We need the outer shell that closes a bicycle crank arm into a box. It is glued to the arm's body, with 0.05 to 0.2 mm for epoxy.

Datum: spindle axis, z = 0 on the hub's inner face, x toward the pedal. The body's outline has a 20 mm radius at x = 0 and 17 mm at x = 172.5. Its joint face lies at z = 12.85 up to x = 23, then rises to 26.35 at x = 128 and stays level; the two bends have 100 and 400 mm radii. In that face a groove, 2.2 mm wide and 3 mm deep, runs round the body's pocket, 1.15 mm in from the flanks; its ends are at x = 16 and 162. The pocket starts 4.2 mm in from the flanks and runs from x = 19 to 159, with 10 mm corner radii.

Two solid eyes stand up through the shell: 29 mm across at x = 0, top at z = 18.5, and 19 mm at x = 172.5, top at z = 32. Stay within 1 mm above them.

The box carries 92 N m of twist. It lives in rain and salt, and must be light. 20,000 a year.

Twist puts about 150 N on each millimetre of seam: 92,000 / (2 x 310 mm² enclosed). A flat 4.2 mm wall would load the glue to 35 MPa, about its limit. So the shell gets a tongue, 1.9 mm wide and 3 mm high, that fills the groove with 0.15 mm of glue all round. The bonded width becomes 10.2 mm and the stress about 15 MPa.

The shell is 7075 aluminium, forged with its crown to size and then milled at the joint, pocket and holes; 20,000 a year pays for the die. Left bare, it would pit in salt water, which would then creep under the glue and lift the shell. So it is anodised all over, about 0.01 mm thick, after milling and before it is glued. Water could creep in along the body's side of the glue just as well, so the same film is asked of the body's designer. Each film grows outward by about half its thickness, so the two take only 0.01 mm from the 0.15 mm of glue. It stands 6 to 7 mm above the seam, with a 3 mm skin over the pocket and 5 mm radii in the pocket's floor. Its outer edges are rounded at 10 mm, but the rounding stops at least 1 mm above the seam, so there is no feather edge to chip or to lift. The holes for the eyes are 29.3 and 19.3 mm, which leaves the same glue gap there. The crown ends 0.4 to 0.5 mm above the pedal's eye. At the hub's eye it ends 0.5 to 0.6 mm above toward the pedal; at the flanks and on the far side the rounding brings it down level with the eye, within 0.1 mm.

The model, in CadQuery:

```python
"""Left arm cover, anodised all over before it is glued."""

from math import acos, atan2, cos, sin, sqrt, tan
import cadquery as cq

ARM_LENGTH = 172.5
HUB_R, TIP_R = 20, 17
HUB_T, TIP_T = 19, 14
SHOULDER_R, SHOULDER_H = 10, 5
BULGE = SHOULDER_R - sqrt(SHOULDER_H * (2 * SHOULDER_R - SHOULDER_H))  # what the flank cuts off the shoulder
SWEEP = {"left": 13.5, "right": 10.5}
HEEL_X = {"outer": 16, "seam": 23, "inner": 20}
KNEE_X, KNEE_LAG = {"left": 122, "right": 100}, 6  # seam and inner face level out later than the outer face
HEEL_R, KNEE_R = 100, 400
COVER_T = 6
WALL, SKIN = 4.2, 3
POCKET_X, POCKET_CORNER, POCKET_R = (19, 159), 10, 5
TONGUE, TONGUE_H = (1, 2.9), 3  # its flanks, from the pocket's wall
BOND = 0.15  # structural epoxy
BOSS_D = {0: 29, ARM_LENGTH: 19}
FAR = 60  # beyond any piece's thickness


def half_width(x):
    return HUB_R + (TIP_R - HUB_R) * x / ARM_LENGTH


def arm_plan(grow=0):
    """The arm's tapered outline with round ends, as a tall prism."""
    touch = acos((HUB_R - TIP_R) / ARM_LENGTH)
    hub_r, tip_r = HUB_R + grow, TIP_R + grow
    hub_x, hub_y = hub_r * cos(touch), hub_r * sin(touch)
    tip_x, tip_y = ARM_LENGTH + tip_r * cos(touch), tip_r * sin(touch)
    return (
        cq.Workplane("XY", origin=(0, 0, -2 * FAR))
        .moveTo(hub_x, hub_y)
        .threePointArc((-hub_r, 0), (hub_x, -hub_y))
        .lineTo(tip_x, -tip_y)
        .threePointArc((ARM_LENGTH + tip_r, 0), (tip_x, tip_y))
        .close()
        .extrude(4 * FAR)
    )


def pocket_plan(grow=0):
    corners = [(x, way * (half_width(x) - WALL)) for way in (-1, 1) for x in POCKET_X[::-way]]
    plan = cq.Workplane("XY", origin=(0, 0, -2 * FAR)).polyline(corners).close()
    if grow:
        plan = plan.offset2D(grow, "intersection")
    return plan.extrude(4 * FAR).edges("|Z").fillet(POCKET_CORNER + grow)


def tongue_plan():
    return pocket_plan(TONGUE[1]).cut(pocket_plan(TONGUE[0]))


def bends(side, face, lift=0):
    """Heel and knee (x, z) of the outer face, the seam or the inner face."""
    hub, tip = {"outer": (0, 0), "seam": (COVER_T, COVER_T), "inner": (HUB_T, TIP_T)}[face]
    return (HEEL_X[face], HUB_T - hub + lift), (KNEE_X[side] + KNEE_LAG * (face != "outer"), HUB_T + SWEEP[side] - tip + lift)


def sweep_line(side, face, lift=0):
    """A face in side view: level, rising, level again."""
    heel, knee = bends(side, face, lift)
    slope = atan2(knee[1] - heel[1], knee[0] - heel[0])
    heel_t, knee_t = HEEL_R * tan(slope / 2), KNEE_R * tan(slope / 2)
    return (
        cq.Workplane("XZ", origin=(0, FAR, 0))
        .moveTo(-FAR, heel[1])
        .lineTo(heel[0] - heel_t, heel[1])
        .tangentArcPoint((heel[0] + heel_t * cos(slope), heel[1] + heel_t * sin(slope)), relative=False)
        .lineTo(knee[0] - knee_t * cos(slope), knee[1] - knee_t * sin(slope))
        .tangentArcPoint((knee[0] + knee_t, knee[1]), relative=False)
        .lineTo(ARM_LENGTH + FAR, knee[1])
    )


def slab(plan, line, way, radius=0):
    """All of the plan that lies above (1) or below (-1) a sweep line, with that edge rounded."""
    part = (
        line.lineTo(ARM_LENGTH + FAR, way * FAR)
        .lineTo(-FAR, way * FAR)
        .close()
        .extrude(2 * FAR)
        .intersect(plan)
    )
    if radius:
        rim = part.edges("not |Y").filter(lambda e: all(abs(v.Z) < FAR - 1 for v in e.Vertices()))
        part = rim.fillet(radius)
    return part


side = "left"

cover = (
    slab(arm_plan(), sweep_line(side, "seam"), 1)
    .union(slab(tongue_plan(), sweep_line(side, "seam", -TONGUE_H), 1))
    .intersect(slab(arm_plan(BULGE), sweep_line(side, "outer"), -1, SHOULDER_R))
    .cut(slab(pocket_plan(), sweep_line(side, "outer", -SKIN), -1, POCKET_R))
)
for x, d in BOSS_D.items():
    cover = cover.cut(cq.Workplane("XY", origin=(x, 0, 0)).circle(d / 2 + BOND).extrude(FAR))

result = cover
```
